The two cut ends of an AT10 lifting belt, 16 mm wide, meet on the back of a robot's arm, and this piece must hold both against a flat pad on the arm's wall while each pulls away with up to 950 N. The belt's teeth face away from the arm, at 10 mm pitch; they are 2.5 mm high, 5 mm wide at the tip and 7.3 mm at the foot. The piece travels inside a column with 55 mm free to each side of the belt's middle and 38 mm behind the belt, 210 mm of length is free between the idlers, and tools reach it only through the arm, from the front; 60 are needed a year.

Friction alone won't hold a greasy belt, so the clamp has grooves that match its teeth. Ten teeth for each end share 950 N at 95 N apiece, or 2.4 MPa over a tooth's flank. Twenty teeth make it 200 long, which just suits the free length, and the ends butt in the middle.

The grooves are 5 wide at the floor and 2.6 deep, with flanks at 30°. They are 0.1 deeper than the teeth, so the belt lies flat on the clamp between them.

No spanner gets behind it, so the clamp itself is tapped: ten M5 holes in two rows 28 apart, 3.5 clear of the belt's edges. At 10 thick it leaves 7.4 of full thread under the grooves.

It is 6061 flat bar, 38 wide, sawn, grooved and tapped.

The model, in CadQuery:

```python
"""Arm belt clamp."""

import math
import cadquery as cq

BELT_PITCH = 10
BELT_TOOTH = 2.5
CLAMP_GROOVE, CLAMP_FLANK = (5, BELT_TOOTH + 0.1), 30  # width at the floor and depth; degrees
BELT_CLAMP_W, BELT_CLAMP_T = 38, 10
BELT_CLAMP_L = (100, 200)


def middle(span):
    return (span[0] + span[1]) / 2


def size(span):
    return span[1] - span[0]


def around(centre, width):
    return centre - width / 2, centre + width / 2


def row(span, pitch, end=12):
    """Evenly pitched stations, centred on a span."""
    count = int((size(span) - 2 * end) // pitch)
    return [middle(span) + (k - count / 2) * pitch for k in range(count + 1)]


BELT_CLAMP_HOLES = [[(u, v) for u in (-14, 14) for v in row(around(0, length), 4 * BELT_PITCH, BELT_PITCH)] for length in BELT_CLAMP_L]

k = 1
hole = 5

width, depth = CLAMP_GROOVE
mouth = width / 2 + depth * math.tan(math.radians(CLAMP_FLANK))

groove = (
    cq.Workplane("YZ")
    .polyline([(-mouth, 0), (-width / 2, -depth), (width / 2, -depth), (mouth, 0)])
    .close()
    .extrude(BELT_CLAMP_W / 2, both=True)
)

clamp = cq.Workplane("XY").box(BELT_CLAMP_W, BELT_CLAMP_L[k], BELT_CLAMP_T, centered=(True, True, False))
clamp = clamp.translate((0, 0, -BELT_CLAMP_T))
for y in row(around(0, BELT_CLAMP_L[k]), BELT_PITCH, BELT_PITCH / 2):
    clamp = clamp.cut(groove.translate((0, y, 0)))

result = (
    cq.Workplane("XY")
    .add(clamp.val())
    .pushPoints(BELT_CLAMP_HOLES[k])
    .hole(hole)
)
```
